- Leads must pass from a drone's damp lower room to its dry electronics room, and this part seals them where they cross the deck.
- Datum: deck centre line, y forward.
- The deck is 2 mm thick. Its slot is 10 mm wide and 78 mm long, with 4 mm corner radii, centred at y = -2.
- Six sheathed leads, 3.2 mm across, go to controller sockets at y = -14, -5, 4, 13, 22 and 31.
- One aerial lead, 1.8 mm across, goes to a receiver that spans y = -57 to -31.
- The leads have their plugs on before this part is fitted.
- It is pushed in from above by hand and must stay in when leads are tugged.
- Splashes and condensation below. 4,000 a year, two per drone.

Seven leads in one slot call for something soft that closes on all of them at once. I mould it in EPDM, which stands water and weather.

The body in the slot is 10.8 x 78.8 mm, so the deck squeezes it by 0.8 mm and shuts the holes on the leads. The holes therefore need only the leads' own sizes, 3.2 and 1.8 mm. Six stand opposite the controller's sockets, so those leads run straight across. The aerial's is at y = -35, beside the receiver.

A flange 2 mm thick and 2 mm wider all round rests on the deck. Below, a lip reaches 1.2 mm beyond the slot on each side to hold the comb in. It tapers by 36 degrees, to be pushed through by hand: over its 2 mm that takes 1.45 mm off each side, which gives a tip of 9.5 x 77.5 mm that enters the slot. A taper of 25 degrees would take only 0.93 mm off each side, and its tip of 10.5 x 78.5 mm would catch on the slot's edge by 0.27 mm all round. Knife cuts, not drawn, let the leads in sideways with their plugs on.

The model, in build123d:

```python
"""Cable comb. Grommet for seven leads; the deck's slot squeezes it shut on them.

x = 0 is the slot's middle, 42 mm to the side of the deck's centre line; y = 0 is the deck's middle, z = 0 its top.
"""

import math
from build123d import *

def tan(a):
    return math.tan(math.radians(a))


SHEET = 2
COMB_Y = -2
COMB_W = 10
COMB_L = 78
COMB_GRIP = 0.8
SIGNAL_D, SIGNAL_YS, COAX_D, COAX_Y = 3.2, range(-14, 32, 9), 1.8, -35  # the leads that pass the deck
CUT = Mode.SUBTRACT


def post(d, z0, z1, at=((0, 0),), draft=0, plane=Plane.XY, mode=Mode.ADD):
    """Round bosses or holes from z0 to z1: d across at z1, wider by the draft at z0."""
    r0, r1 = d / 2 + abs(z1 - z0) * tan(draft), d / 2
    with Locations(plane), Locations(*[(x, y, (z0 + z1) / 2) for x, y in at]):
        if draft:
            Cone(*((r0, r1) if z1 > z0 else (r1, r0)), abs(z1 - z0), mode=mode)
        else:
            Cylinder(r1, abs(z1 - z0), mode=mode)


def raised(outline, z0, z1, draft=0, plane=Plane.XY, mode=Mode.ADD):
    """Extrudes a sketch from z0 to z1, narrowing by the draft."""
    for face in outline.faces():
        extrude(plane.offset(z0) * (face if z1 > z0 else -face), abs(z1 - z0), taper=draft, mode=mode)


def polygon(corners, r=0):
    with BuildSketch() as s:
        Polygon(*corners, align=None)
        if r:
            fillet(s.vertices(), r)
    return s.sketch


def oblong(x0, x1, y0, y1, r=0):
    return polygon([(x0, y0), (x1, y0), (x1, y1), (x0, y1)], r)


def centred(w, h, r=0):
    return oblong(-w / 2, w / 2, -h / 2, h / 2, r)


def comb_outline(grown):
    return Pos(0, COMB_Y) * centred(COMB_W + grown, COMB_L + grown, 4 + grown / 2)


# The knife cuts through which the leads are laid in are left out
with BuildPart() as p:
    raised(comb_outline(4), 0, 2)
    raised(comb_outline(COMB_GRIP), -SHEET, 0)
    raised(comb_outline(2.4), -SHEET, -SHEET - 2, 36)  # so steep that its tip enters the slot
    post(SIGNAL_D, -SHEET - 2, 2, [(0, y) for y in SIGNAL_YS], mode=CUT)
    post(COAX_D, -SHEET - 2, 2, [(0, COAX_Y)], mode=CUT)

result = p.part
```
